On a small drone that also drives, each wheel needs a bearing support that keeps landing loads out of its gearmotor.

The datum is on the wheel's axis at the gearbox's output face, x outward, z up. The gearbox is 12 mm wide and 10 mm high, centred on the axis. The motor hangs on its shaft and needs 0.4 mm of room below. Its 0.12 N m peak reaction must be stopped after a small turn.

The plastic cradle has a flat underside at z -5.4, from x -18 to -9 and 27 mm wide, with a step at x -18 to locate against. It holds M3 threads at x -13.3, y ±9.8. A bronze bush, 8 mm outside and 6 mm long, starts at x 0.3. The wheel's inner face is at x 5.

A bad landing pushes up with 126 N at x 8. The floor is at z -16. Make 40 a year.

The load acts 17 mm beyond the cradle's edge, so the arm under the gearbox decides the material. At 13 x 3 mm it sees 126 x 17 / 19.5 = 110 MPa. Aluminium 6061-T6 bears 240; a printed plastic arm of that height would break.

The cap is milled from flat bar, and the eye is reamed for the press fit of the bush. A 3 mm strap lies across the cradle and butts against its step, which squares it. Fillets of 3.5 mm lead into the arm. The eye is 4 mm thick with 2.5 mm of wall round the bush, and it ends 0.7 mm short of the wheel.

A ledge, 0.3 mm high, stands beside the eye, 0.1 mm under the gearbox. It takes the motor's reaction, 120 / 6 = 20 N, after a turn of about a degree. Elsewhere the motor keeps its 0.4 mm.

The part in FreeCAD (millimetres):

```python
"""Motor cap. A strap across the cradle's cheeks, with an arm under the gearbox and an eye for the wheel's bush, so that a landing passes the gearmotor by; +x is outward.
The origin is on the underside, midway between the screws: x -13.3, z -8.4 from the wheel's axis at the gearbox's output face."""

import FreeCAD as App
import Part
from FreeCAD import Vector

CLEAR_M3 = 3.4
WEB_EDGE = 85
CRADLE_STEP = 76
CHEEK_HALF = 13.5
CAP_SCREW_X = 80.7
CAP_SCREW_Y = 9.8
CAP_T = 3
MOTOR_GAP = 0.4
WHEEL_D = 32
AXLE_Z, GEARBOX_X = WHEEL_D / 2, 94
ARM_W, ARM_BLEND, EYE_T, EYE_GAP, LEDGE_L, LEDGE_GAP, LEAD_IN = 13, 3.5, 4, 0.3, 1.5, 0.1, 0.3  # the cap's arm and eye, which carry the wheel
BUSH_D = 8
EYE_X = GEARBOX_X + EYE_GAP
N20_H = 10
CAP_Z = AXLE_Z - N20_H / 2 - MOTOR_GAP
EYE_AT = (EYE_X - CAP_SCREW_X, 0, AXLE_Z - CAP_Z + CAP_T)  # in the cap: the axle at the eye's inner face

eye, _, axle = EYE_AT
back = CRADLE_STEP - CAP_SCREW_X  # the cradle's step squares it

strap = Part.makeBox(WEB_EDGE - CRADLE_STEP, 2 * CHEEK_HALF, CAP_T, Vector(back, -CHEEK_HALF, 0))
strap = strap.makeFillet(1, [e for e in strap.Edges if e.BoundBox.ZLength > CAP_T / 2])
arm = Part.makeBox(eye + EYE_T - back, ARM_W, CAP_T, Vector(back, -ARM_W / 2, 0))
p = strap.fuse(arm).removeSplitter()
p = p.makeFillet(ARM_BLEND, [
    e for e in p.Edges
    if e.BoundBox.ZLength > CAP_T / 2
    and 0 < e.CenterOfMass.x < eye
    and abs(e.CenterOfMass.y) < ARM_W / 2 + 0.01
])
for y in (-CAP_SCREW_Y, CAP_SCREW_Y):
    p = p.cut(Part.makeCylinder(CLEAR_M3 / 2, CAP_T + 2, Vector(0, y, -1)))

# The gearbox's front plate stops on this ledge, which takes the motor's torque
ledge = Part.makeBox(LEDGE_L, ARM_W, MOTOR_GAP - LEDGE_GAP, Vector(eye - LEDGE_L, -ARM_W / 2, CAP_T))

low_left = Vector(eye, -ARM_W / 2, 0)
low_right = Vector(eye, ARM_W / 2, 0)
right = Vector(eye, ARM_W / 2, axle)
top = Vector(eye, 0, axle + ARM_W / 2)
left = Vector(eye, -ARM_W / 2, axle)
outline = Part.Wire([
    Part.LineSegment(low_left, low_right).toShape(),
    Part.LineSegment(low_right, right).toShape(),
    Part.Arc(right, top, left).toShape(),
    Part.LineSegment(left, low_left).toShape(),
])
plate = Part.Face(outline).extrude(Vector(EYE_T, 0, 0))
out = Vector(1, 0, 0)
plate = plate.cut(Part.makeCylinder(BUSH_D / 2, EYE_T + 2, Vector(eye - 1, 0, axle), out))
plate = plate.cut(Part.makeCone(BUSH_D / 2, BUSH_D / 2 + LEAD_IN, LEAD_IN, Vector(eye + EYE_T - LEAD_IN, 0, axle), out))

result = p.multiFuse([ledge, plate]).removeSplitter()
Part.show(result)
```
